Beside a robot's elbow hangs a plastic ball, through which thick hoses pass. This part holds the ball's axle. Coordinates lie in the part's plane, x forward and z up from the elbow's axis, mm.
- Support: two tubular posts, Ø25, with M10 screws through them, at (155, 120) and (155, 210). Their ends lie in one plane.
- Ball: its Ø20 axle stands square on the part's outer face at (18, 186), with an M8 thread in its end. The ball, Ø228, turns on it and comes within 0.5 mm of that face; its centre is 111.5 mm out.
- Load: 300 N at the ball's centre, in any direction as the elbow moves.
- It rides on the moving arm, so it should be light.
- Indoors, metal dust; 300 a year.

Three points in one plane ask for a flat plate. Its outline runs round them like a belt: radius 16 at the posts, a little more than their tubes, and 28 at the axle.

The load hangs 115 mm from the plate's middle, so 300 N bends it with 35 Nm. The weakest section is across the axle's hole, 56 − 9 = 47 mm wide. At 8 mm thick it sees 35,000 / 501 = 70 MPa, about a third of the yield strength of 5052-H32. Towards the posts the plate widens to 122 mm. A slanting pull bends it most there, with 300 N × √(115² + 137²) mm = 54 Nm, but the 100 mm left beside the two holes see only 54,000 / 1,067 = 51 MPa.

Aluminium keeps the moving weight low. The part is laser-cut with its three holes, Ø11 for the posts and Ø9 for the axle, and needs no bend or machining. The inner face is flat on the posts, and the outer one is free of screw heads near the ball. Black powder coating finishes it.

One M8 screw clamps the axle. Under 300 N × 111.5 mm = 33 Nm the axle's end, a ring of Ø20 round the Ø9 hole, gapes unless the screw pulls with 11 kN. Tightened to the usual 17 kN of class 8.8, it can lose a third of its pull before that. Coating creeps under clamped faces, so it is masked off in Ø30 round all three holes, on both faces: the Ø25 posts can sit 2 mm off centre. The screw's bare head, Ø13, would press on the plate with 246 MPa, above its yield strength of 193; a hardened M8 washer, Ø16 and 1.6 mm thick, lies under it and brings this down to 124 MPa. The screw, 25 mm long, still reaches 15 mm into the axle.

The part in build123d (millimetres):

```python
"""Holder arm, drawn lying flat: y here is the brief's z, and z runs from the inner face at 0 to the outer face, on the ball's side."""

import math
from typing import NamedTuple
from build123d import *

HERE, FLIP = Location(), Rot(180, 0, 0)


def to_y(x=0, y=0, z=0):
    """A frame whose z runs along +y; its x stays along +x."""
    return Plane((x, y, z), x_dir=(1, 0, 0), z_dir=(0, 1, 0)).location


def grid(xs, ys):
    return tuple((x, y) for x in xs for y in ys)


PITCH = {3: 0.5, 4: 0.7, 5: 0.8, 6: 1, 8: 1.25, 10: 1.5, 12: 1.75, 16: 2}
CLEAR = {3: 3.4, 4: 4.5, 5: 5.5, 6: 6.6, 8: 9, 10: 11, 12: 13.5, 16: 17.5}
CAP = "ISO4762"
PLUG = "DIN 908 screw plug"
PLUG_PITCH = 1


class Screws(NamedTuple):
    """A pattern of screws: the heads bear on the seat, the shanks point to its -z and pass the grip before their thread holds."""

    seat: Location
    spots: tuple
    d: int
    length: float
    grip: float
    kind: str = CAP

    def at(self, frame):
        return self._replace(seat=frame * self.seat)

    @property
    def places(self):
        return [self.seat * Pos(x, y) for x, y in self.spots]

    @property
    def pitch(self):
        return PLUG_PITCH if self.kind == PLUG else PITCH[self.d]

    @property
    def thread_end(self):
        return self.length + 2 * self.pitch

    @property
    def drill_end(self):
        return self.length + 5 * self.pitch


HOLDER_Y = -232
HOLDER_THICK = 8
BALL_POLE = 111
BALL_AT = (18, 186)
STOP_HEAD = (130, 180)
STOP_HEAD_Y = -180
HOLDER_WASHER = (10.5, 20, 2)
HOLDER_POST = (13, 25, STOP_HEAD_Y - HOLDER_Y)
HOLDER_SCREWS = Screws(to_y(0, HOLDER_Y - HOLDER_THICK - HOLDER_WASHER[2], 0) * FLIP, grid((sum(STOP_HEAD) / 2,), (120, 210)), 10, 80, HOLDER_POST[2] + HOLDER_THICK + HOLDER_WASHER[2])


def belt(circles, grow=0):
    """The outline that a belt takes round circles (x, y, r) in counter-clockwise order; a negative r is a hollow corner."""
    circles = [(Vector(x, y), r + grow) for x, y, r in circles]
    normals = []
    for (a, ra), (b, rb) in zip(circles, circles[1:] + circles[:1]):
        turn = math.atan2((b - a).Y, (b - a).X) - math.acos((ra - rb) / (b - a).length)
        normals.append(turn)
    unit, edges = lambda turn: Vector(math.cos(turn), math.sin(turn)), []
    for k, (centre, r) in enumerate(circles):
        before, after, (next_centre, next_r) = normals[k - 1], normals[k], circles[(k + 1) % len(circles)]
        sweep_angle = (after - before) % math.tau - (math.tau if r < 0 else 0)
        edges.append(Edge.make_three_point_arc(*(centre + unit(before + f * sweep_angle) * r for f in (0, 0.5, 1))))
        edges.append(Edge.make_line(centre + unit(after) * r, next_centre + unit(after) * next_r))
    return Face(Wire(edges))


def rod(d, z0, z1, at=HERE):
    return at * Pos(0, 0, min(z0, z1)) * Solid.make_cylinder(d / 2, abs(z1 - z0))


def prism(face, z0, z1, at=HERE):
    return at * Pos(0, 0, z0) * Solid.extrude(face, (0, 0, z1 - z0))


def cut(*shapes):
    add(list(shapes), mode=Mode.SUBTRACT)


def plate(outline, thick, *patterns, windows=()):
    """A flat piece with the clearance holes of its screws."""
    extrude(outline, amount=thick, dir=(0, 0, 1))
    cut(*(rod(CLEAR[s.d], 0, thick, Pos(x, y)) for s in patterns for x, y in s.spots), *(prism(w, 0, thick) for w in windows))


def disc(d, x=0, y=0):
    return Pos(x, y) * Face(Wire.make_circle(d / 2))


BALL_PLAY = 0.5
BALL_WASHER = (8.4, 24, 2)
AXLE_HALF = BALL_POLE + BALL_PLAY
AXLE_WASHER = (8.4, 16, 1.6)  # hardened; it keeps the screw's head from sinking into the plate
AXLE_SCREWS = [Screws(Pos(0, 0, AXLE_HALF + HOLDER_THICK + AXLE_WASHER[2]), ((0, 0),), 8, 25, HOLDER_THICK + AXLE_WASHER[2]), Screws(FLIP * Pos(0, 0, AXLE_HALF + BALL_WASHER[2]), ((0, 0),), 8, 20, BALL_WASHER[2])]
HOLDER_OUTLINE = ((*HOLDER_SCREWS.spots[0], 16), (*HOLDER_SCREWS.spots[1], 16), (*BALL_AT, 28))

# The black coating is masked off in a circle of 30 round each hole, on both faces
with BuildPart() as arm:
    plate(belt(HOLDER_OUTLINE), HOLDER_THICK, HOLDER_SCREWS, windows=[disc(CLEAR[AXLE_SCREWS[0].d], *BALL_AT)])

result = arm.part
```
